Behind the lower front of a poultry house robot sits a contactor that must be changed now and then, and this cover closes the way to it. The opening in the 3 mm wall is 225 mm wide and runs from 98.5 to 233.5 mm above the floor; at height 148 the wall folds, and below that it leans back by 15.4°. A frame flush with the wall's inner face holds closed nuts, placed from the robot's middle: M4 at ±104 mm, heights 107 and 225; M3 at ±35, same heights, and at ±104, height 166. Rings in a gasket keep the cover 1.2 mm off that frame. It should lie nearly flush outside and bear hosing; 20 a year.

I fold the cover from 2 mm 5052-H32 sheet. With the 1.2 mm gasket under it, its face stands 3.2 mm above the frame, just 0.2 proud of the wall.

One bend of 15.4° at height 148 lets it follow the wall, so the gasket is pressed evenly on both flats. The outline is 224 mm wide and runs from 99 to 233 mm height, which leaves a 0.5 mm gap all round for coating and folding error.

Ten clearance holes match the nuts: four of 4.5 mm and six of 3.4. No two neighbouring screws are more than 70 mm apart, so thin sheet still holds the seal down. The cover is laser-cut, tumbled to take off sharp edges, and powder coated.

The model, in CadQuery:

```python
"""Service panel."""

import math
import cadquery as cq

CLEAR = {3: 3.4, 4: 4.5}  # clearance holes
FLOOR_Z = 79
CHIN_Z = 148
FLOOR_U = 259
WALL_U = 278
CREASE = 8
PANEL = 2
GASKET_SET = 1.2
SERVICE_Z, SERVICE_Y = (99, 233), 112
SERVICE_M4 = [(y, z) for y in (-104, 104) for z in (107, 225)]
SERVICE_M3 = [(y, z) for y in (-35, 35) for z in (107, 225)] + [(y, 166) for y in (-104, 104)]

LEAN = math.atan2(WALL_U - FLOOR_U, CHIN_Z - FLOOR_Z)  # chin flange from vertical
INNER, OUTER = GASKET_SET, GASKET_SET + PANEL  # sheet faces, out from the fold line


def chin(z, out):
    """The (x, z) at a distance out from the chin line, square to its point at height z."""
    x = FLOOR_U + (z - FLOOR_Z) * math.tan(LEAN)
    return x + out * math.cos(LEAN), z - out * math.sin(LEAN)


def crease(out):
    """The sharp corner between chin and wall at a distance out from the fold line."""
    return WALL_U + out, CHIN_Z - out * math.tan(LEAN / 2)


# folded sheet
panel = (
    cq.Workplane("XZ")
    .polyline([
        chin(SERVICE_Z[0], INNER),
        chin(SERVICE_Z[0], OUTER),
        crease(OUTER),
        (WALL_U + OUTER, SERVICE_Z[1]),
        (WALL_U + INNER, SERVICE_Z[1]),
        crease(INNER),
    ])
    .close()
    .extrude(SERVICE_Y, both=True)
)
for out in (INNER, OUTER):
    x, z = crease(out)
    panel = panel.edges(cq.selectors.NearestToPointSelector((x, 0, z))).fillet(CREASE + out)

# rounded outer corners
panel = panel.edges().filter(lambda e: abs(e.Length() - PANEL) < 1e-4).fillet(3)

# screw holes, square to each flange
wall = cq.Workplane("YZ", origin=(WALL_U + OUTER, 0, 0))
for thread, screws in ((3, SERVICE_M3), (4, SERVICE_M4)):
    panel = (
        panel.copyWorkplane(wall)
        .pushPoints([(y, z) for y, z in screws if z > CHIN_Z])
        .hole(CLEAR[thread])
    )
    for y, z in screws:
        if z < CHIN_Z:
            u, v = chin(z, OUTER)
            flange = cq.Plane(
                origin=(u, y, v),
                xDir=(0, 1, 0),
                normal=(math.cos(LEAN), 0, -math.sin(LEAN)),
            )
            panel = panel.copyWorkplane(cq.Workplane(flange)).pushPoints([(0, 0)]).hole(CLEAR[thread])

result = panel
```
